- Needed: 5,000 a year, the roof of a toy jeep that carries its solar panel and motor.
- Datum: car's centre line, midway between axles; x to the tail, y to the right, mm.
- Walls: inner faces at y ±28, 3 ±0.2 thick. Their top tabs, 3 high, span x −22.4 to −10.5, 2.5 to 18.5, 31.5 to 51.5 and 64.5 to 71.7. The roof rests between them.
- Two motor hangers, same board, at y −12.8 and −0.8. Each has two tabs 10.08 long, 18 between their middles, centred on x 32.85. They must not sway.
- Panel: 93 × 48, centred on x 24.6, on two tape strips 12 wide at y ±12. Its 1.2 mm leads drop at x −17.4 and 66.7, y 0.
- Load: 100 N by hand on the panel's middle.
- Fitted by hand, without glue; dry use.

Tabs arrive from below at eight places on the walls and four on the hangers, so a flat plate of 3 mm MDF, laser-cut, does the whole job. It is 94.2 mm long, just longer than the panel, and 84 mm wide, which leaves a 10.8 mm rail outside each row of wall slots.

The slots are 3.2 mm wide to pass the thickest board, and 0.08 mm shorter than their tabs, so they grip on cut ends. The end slots run out at the roof's edges, so they press on one end only. That grip doesn't stop a hanger swaying, so each hanger slot has a nib on both sides. They narrow it to 2.72 mm, which is 0.08 mm under the thinnest board, 2.8 mm, and crush on thicker board. A gap of 2.92 mm, to suit 3 mm board, would leave the thinnest 0.12 mm of play. Over the roof's 3 mm that would let a tab rock 0.04 rad either way, or 2 mm at 50 mm below the roof. On the thickest board, 3.2 mm, each nib crushes by 0.24 mm, flush with its slot. Its radius of 0.5 mm leaves only 0.85 × 3 mm to crush: at some 15 MPa and a friction of 0.4, a hanger's four nibs add about 60 N to the push, which a hand can give.

Two 3 mm holes pass the leads under the panel. If the panel spreads the 100 N along the roof, the section through a pair of hanger slots and the lead holes sees 875 N mm / 102 mm³, about 9 MPa.

The model, in OpenSCAD:

```openscad
// Roof. Every slot grips its tab by the ends, but the four that run out at the roof's edges by one end only. The walls stand against their slots' inner edges.

$fn = 96;

BOARD = 3;
BOARD_SPREAD = 0.2;  // MDF is sold this much thicker or thinner
GRIP = 0.08;  // a tab is this much longer than its notch or slot
SLOT_W = BOARD + BOARD_SPREAD;  // passes the thickest board
TAB = 13;
WHEELBASE = 106;
AXLE_X = WHEELBASE / 2;
BODY_W = 62;
INSIDE_W = BODY_W - 2 * BOARD;
LENGTH = 160;
NOSE_X = -83.5;
TAIL_X = NOSE_X + LENGTH;
KNEE_Z = 32;
BELT_Z = 52;
EAVES_Z = 76;
ROOF_Z = EAVES_Z + BOARD;
NOSE_LEAN = 26;
NOSE_L = 23.5;
BONNET_RISE = 3;
BONNET_L = 44.5;
SCREEN_LEAN = 15;
BACK_LEAN = 10;
ROOF_NOTCH_X = [-4, 25, 58];  // middles of the gaps between a wall's four top tabs

// The point at that distance and angle from start.
function along(start, angle, distance) = start + distance * [cos(angle), sin(angle)];

// The point at height z on a line that leans back from start.
function leaning(start, lean, z) = [start[0] + (z - start[1]) * tan(lean), z];

KNEE = [NOSE_X, KNEE_Z];
NOSE_TOP = along(KNEE, 90 - NOSE_LEAN, NOSE_L);
COWL = along(NOSE_TOP, BONNET_RISE, BONNET_L);
BROW = leaning(COWL, SCREEN_LEAN, ROOF_Z);
BELT = [TAIL_X, BELT_Z];
CREST = leaning(BELT, -BACK_LEAN, ROOF_Z);
ROOF_W = 84;
ROOF_X0 = BROW[0];
ROOF_X1 = CREST[0];
LEAD_HOLE = 3;
LEAD_HOLE_IN = 5;  // on the centre line, that far from each end, under the panel
LEAD_X = [ROOF_X0 + LEAD_HOLE_IN, ROOF_X1 - LEAD_HOLE_IN];
MODULE = 0.75;
SHIFT = 0.4;
GEAR_TEETH = 38;
PINION_TEETH = 14;
MESH_ROOM = 0.05;
CENTRES = MODULE * ((GEAR_TEETH + PINION_TEETH) / 2 + 2 * SHIFT) + MESH_ROOM;
MOTOR_X = AXLE_X - CENTRES;
HANGER_Y = [-12.8, -0.8];
HANGER_TAB = 10;
HANGER_TAB_PITCH = 18;
NIB_R = 0.5;  // a nib on each side of a hanger's slots steadies it against sway, and crushes on thick board
NIB_GAP = BOARD - BOARD_SPREAD - GRIP;  // grips the thinnest board

ends = [
    ROOF_X0 - BOARD,
    for (x = ROOF_NOTCH_X) for (side = [-1, 1]) x + side * TAB / 2,
    ROOF_X1 + BOARD
];

module wall_slots() {
    for (i = [0 : 2 : len(ends) - 2], side = [-1, 1])
        translate([(ends[i] + ends[i + 1]) / 2, side * (INSIDE_W + SLOT_W) / 2])
            square([ends[i + 1] - ends[i] - GRIP, SLOT_W], center = true);
}

module hanger_slot() {
    difference() {
        square([HANGER_TAB, SLOT_W], center = true);
        for (side = [-1, 1])
            translate([0, side * (NIB_GAP / 2 + NIB_R)])
                circle(NIB_R);
    }
}

linear_extrude(BOARD)
    difference() {
        translate([ROOF_X0, -ROOF_W / 2])
            square([ROOF_X1 - ROOF_X0, ROOF_W]);
        wall_slots();
        for (y = HANGER_Y, side = [-1, 1])
            translate([MOTOR_X + side * HANGER_TAB_PITCH / 2, y])
                hanger_slot();
        for (x = LEAD_X)
            translate([x, 0])
                circle(LEAD_HOLE / 2);
    }
```
